- Lower half of a sealed box for a drone's power distribution, up to 61 V and 360 A at peak.
- Datum: top of a flat metal tray under the box's middle; x forward, z up.
- Tray standoffs, M3, end at z = 23, at (±28, ±78.5). The lid's screws go into them.
- Two bus bars, one a side, 23 × 52 × 3 mm, x = -20 to 3, starting 2 mm from the middle line. Underside at z = 8; M3 screws at (-2.5, ±17) and (-2.5, ±46).
- Circuit board 35 × 136 mm, centred on x = 21, underside at z = 11; M3 screws at (23, ±63) and (33, ±21).
- All leads leave at the back through a rubber comb, 140 wide, 26 high and 5 mm thick.
- The lid presses on a 2 mm foam seal that should end up 1.4 mm thick.
- Spray and wash water outside; the poles must never touch. 1,000 a year.

Bare copper at 61 V calls for an insulating, flame-retardant box, so I mould it in PC-ABS V0. With eight bosses, a slot and a sealing rim in one piece, a mould is cheaper than a folded or milled box with added supports.

Walls are 1.8 mm and the tub is 28 mm deep. Along the front and sides, a flange 4 mm wide carries the seal; at the back, the seal lies on the comb's top, level with the rim. At the back, two walls form the 5 mm slot for the comb. A window in them lets the leads out and widens toward the rim, so the core can form it without a slide.

Four bosses hold the bars at 8 mm and four hold the board at 11 mm, each with a hole for an M3 insert. A rib 1.6 mm thick stands in the 4 mm gap between the bars.

Ears outside the seal sit on the standoffs, so no screw pierces the sealed room. They rise 1.4 mm above the rim, and there the lid stops. The foam can't be crushed by a heavy hand.

CAD program (CadQuery, mm):

```python
"""Case tub. Its back is a slot for the cable comb; the ears sit on the tray's standoffs and limit the lid's squeeze."""

from math import radians, tan
import cadquery as cq

TRAY_T = 2
CASE_ROOM = (-38.5, 40)
CASE_HALF = 70
CASE_WALL = 1.8
CASE_H = 28
CASE_RIM = 4
CASE_DRAFT = 0.6
CASE_EARS = (28, 78.5)
STANDOFF_L = 25
LID_GAP = 1.4
COMB_T = 5
BUS_X, BUS_Y, BUS_Z, BUS_T, BUS_SCREWS = (-20, 3), (2, 54), 8, 3, [(-2.5, 17), (-2.5, 46)]   # 69 mm2 of copper a pole
BOARD_X = 21
BOARD_HOLES = [(x, side * y) for x, y in ((2, 63), (12, 21)) for side in (-1, 1)]
SIDES = (-1, 1)


def patch(x0, x1, y0, y1, z, radius=0):
    sketch = cq.Sketch().rect(x1 - x0, y1 - y0)
    if radius:
        sketch = sketch.vertices().fillet(radius).reset()
    return cq.Workplane("XY", origin=((x0 + x1) / 2, (y0 + y1) / 2, z)).placeSketch(sketch)


def cone(d, z0, z1, draft):
    """A drafted round boss or core pin: d across at z0, narrowing toward z1."""
    end = d / 2 - abs(z1 - z0) * tan(radians(draft))
    return (
        cq.Workplane("XZ")
        .polyline([(0, z0), (d / 2, z0), (end, z1), (0, z1)])
        .close()
        .revolve(360, (0, 0, 0), (0, 1, 0))
    )


CASE_POSTS = [(a * CASE_EARS[0], b * CASE_EARS[1]) for a in SIDES for b in SIDES]
COMB_X, BUS_TOP, LID_Z = CASE_ROOM[0] - COMB_T, BUS_Z + BUS_T, CASE_H + LID_GAP
CASE_BOSSES = [(x, side * y, BUS_Z) for side in SIDES for x, y in BUS_SCREWS] + [(BOARD_X + x, y, BUS_TOP) for x, y in BOARD_HOLES]


def case_plan(back, grow, z):
    """The case's room, grown at the front and the sides."""
    return patch(back, CASE_ROOM[1] + grow, -CASE_HALF - grow, CASE_HALF + grow, z, 1 + grow / 2)


def tub_skin():
    return case_plan(COMB_X - CASE_WALL, CASE_WALL, CASE_H).extrude(-CASE_H, taper=CASE_DRAFT)


def tub_window():
    """The leads' way out; it widens toward the rim."""
    jamb = [(BUS_Y[1], BUS_Z + 1), (BUS_Y[1] + 2, CASE_H + 5)]
    return (
        cq.Workplane("YZ", origin=(COMB_X, 0, 0))
        .polyline(jamb + [(-y, z) for y, z in jamb[::-1]])
        .close()
        .extrude(10, both=True)
        .edges("|X")
        .fillet(2)
    )


part = tub_skin().union(case_plan(COMB_X - CASE_WALL - 0.5, CASE_RIM, CASE_H).extrude(-CASE_WALL))
for x0, x1 in (CASE_ROOM[0] + CASE_WALL, CASE_ROOM[1]), (COMB_X, CASE_ROOM[0]):
    pocket = (
        patch(x0, x1, -CASE_HALF, CASE_HALF, CASE_H, 1.3)
        .extrude(-(CASE_H - CASE_WALL), taper=CASE_DRAFT)
        .faces("<Z")
        .edges()
        .fillet(CASE_WALL / 2)
    )
    part = part.cut(pocket)
part = part.cut(tub_window())

part = part.union(patch(BUS_X[0] - 14, BUS_X[1], -0.8, 0.8, CASE_WALL).extrude(19, taper=CASE_DRAFT))   # parts the poles
part = part.edges(
    cq.selectors.BoxSelector((BUS_X[0] - 15, -1, CASE_WALL - 0.1), (BUS_X[1] + 1, 1, CASE_WALL + 0.1))
).fillet(CASE_WALL / 2)

for x, y, z in CASE_BOSSES:
    part = part.union(cone(7, z, CASE_WALL, -1).translate((x, y, 0)))
    part = part.cut(cone(4, z, CASE_WALL, CASE_DRAFT).translate((x, y, 0)))

seat = STANDOFF_L - TRAY_T
for x, y in CASE_POSTS:
    y0, y1 = sorted((y, y * (CASE_HALF + 1) / CASE_EARS[1]))
    part = part.union(patch(x - 1.2, x + 1.2, y0, y1, CASE_H).extrude(-(CASE_H - seat + 1), taper=1))
    part = part.union(cone(8, CASE_H, seat - 2, 1).translate((x, y, 0)))
    part = part.union(cone(8, CASE_H, LID_Z, 1).translate((x, y, 0)))
    part = part.cut(cone(4.5, seat, seat - 2, -10).translate((x, y, 0)))
part = part.cut(cq.Workplane("XY").pushPoints(CASE_POSTS).circle(1.7).extrude(LID_Z + 1))

result = part
```
